Needed: a small roof over the window of a laser scanner that looks out of a robot's turret. It keeps rain and low sun off the window's upper edge and closes the gap to the turret.

Datum: the scanner's vertical axis, at the height of the window's top.
- Window: half round in front, radius 77.5 mm at its top. It must stay fully uncovered.
- Behind it, from 10 mm behind the axis, the scanner's body is 132 mm wide and rises to 6 mm.
- Turret front: painted 3 mm ASA, 18.3 mm behind the axis at datum height, leaning back 4.3°. It is 170 mm wide with 16 mm corners. Its opening for the scanner is 142 mm wide and ends 9 mm up.
- Camera pods swing above; stay below 45 mm.
- No load but weather and knocks, -25 to 50 °C.
- 120 a year, no tooling.

At 120 a year without tooling, a small hollow shape with one sloping face is a job for printing. ASA stands sunlight, and it is the turret's own plastic, so the two bond and take the same paint. The seat on both must be kept free of paint until they are glued.

The cap follows the window as a half round of 89 mm radius, which overhangs the glass by 11.5 mm. Its lower edge lies 1 mm above the window's top, so no beam is cut. The overhang shades the glass's upper edge from sun down to 5°; only lower sun still gets in under the cap. With a radius of 82 mm the overhang would be 4.5 mm, and all sun lower than 12.5° would reach the top of the glass. The top is at 21 mm, with an 8 mm rounded edge. The roof and the wall round the front and sides are 3 mm; the back wall, upright inside and leaning outside, is about 4 to 5 mm, and thickens to 21 mm at its outer ends, where it reaches round the turret's corners.

The back is cut to the turret's own leaning surface, less 0.2 mm for adhesive, so it seats without trimming. The sides run on to 35 mm behind the axis and are cut to the turret's rounded corners too, past which they stand out by 4 mm. If they ended 21.5 mm behind the axis, they would fall short of the receding corners, and even a cap of 82 mm radius would leave an open wedge of 3 to 5 mm at each outer edge. A notch 136 mm wide, reaching up to 8 mm, lets the scanner's body pass with 2 mm to each side and above. The cap is printed standing on its roof, so the walls build up from a broad base. The rounded edge starts level with the bed, and needs support for its first 2.3 mm, where it overhangs by more than 45°.

The model, in CadQuery:

```python
"""Scanner cap. The roof over the scanner's window; its back lies against the tower, the turret's upper part.

It is drawn in its place on the robot: z is up from the floor, the front faces -y, and the brief's datum lies at (0, -25, 520).
"""

import math
import cadquery as cq

TURRET_TOP = 569
TURRET_T = 3
TURRET_R = 16
TURRET_FORM_Z = 342
TURRET_ROWS = [(TURRET_FORM_Z, 214, -51, 172), (412, 188, -19, 147), (490, 174, -9, 134), (TURRET_TOP, 164, -3, 126)]  # z, width, front, back
TURRET_LEANS = (34, 22, 0, 0)  # how far the wall leans at each row, which widens its level section
CAP_R, CAP_Z, CAP_TOP, CAP_GLUE = 89, 521, 541, 0.2  # the radius shades the glass's upper edge from sun down to 5 degrees
SCANNER_Y = -25
SCANNER_TOP = 526
SCANNER_UPPER_W = 132


def lid(inset, back):
    """The cap's outer form; inset, it is the room inside it."""
    r = CAP_R - inset
    return (
        cq.Workplane("XY", origin=(0, 0, CAP_Z - inset))
        .moveTo(r, back)
        .lineTo(r, SCANNER_Y)
        .threePointArc((0, SCANNER_Y - r), (-r, SCANNER_Y))
        .lineTo(-r, back)
        .close()
        .extrude(CAP_TOP - CAP_Z)
        .faces(">Z")
        .edges("not >Y")
        .fillet(8 - inset)
    )


def tower(gap):
    """The turret's upper part, larger by the gap all round."""
    sections = []
    for (z, width, front, back), lean in zip(TURRET_ROWS, TURRET_LEANS):
        wall = gap / math.cos(math.radians(lean))
        section = (
            cq.Workplane("XY", origin=(0, (front + back) / 2, z))
            .rect(width + 2 * wall, back - front + 2 * wall)
            .val()
        )
        sections.append(section.fillet2D(TURRET_R + wall, section.Vertices()))
    return cq.Workplane(obj=cq.Solid.makeLoft(sections))


scanner_room = cq.Workplane("XY", origin=(0, 0, CAP_Z)).box(SCANNER_UPPER_W + 4, 60, 2 * (SCANNER_TOP + 2 - CAP_Z))

result = (
    lid(0, 10)  # the sides reach round the turret's corners
    .cut(lid(TURRET_T, -11))
    .cut(tower(CAP_GLUE))
    .cut(scanner_room)
)
```
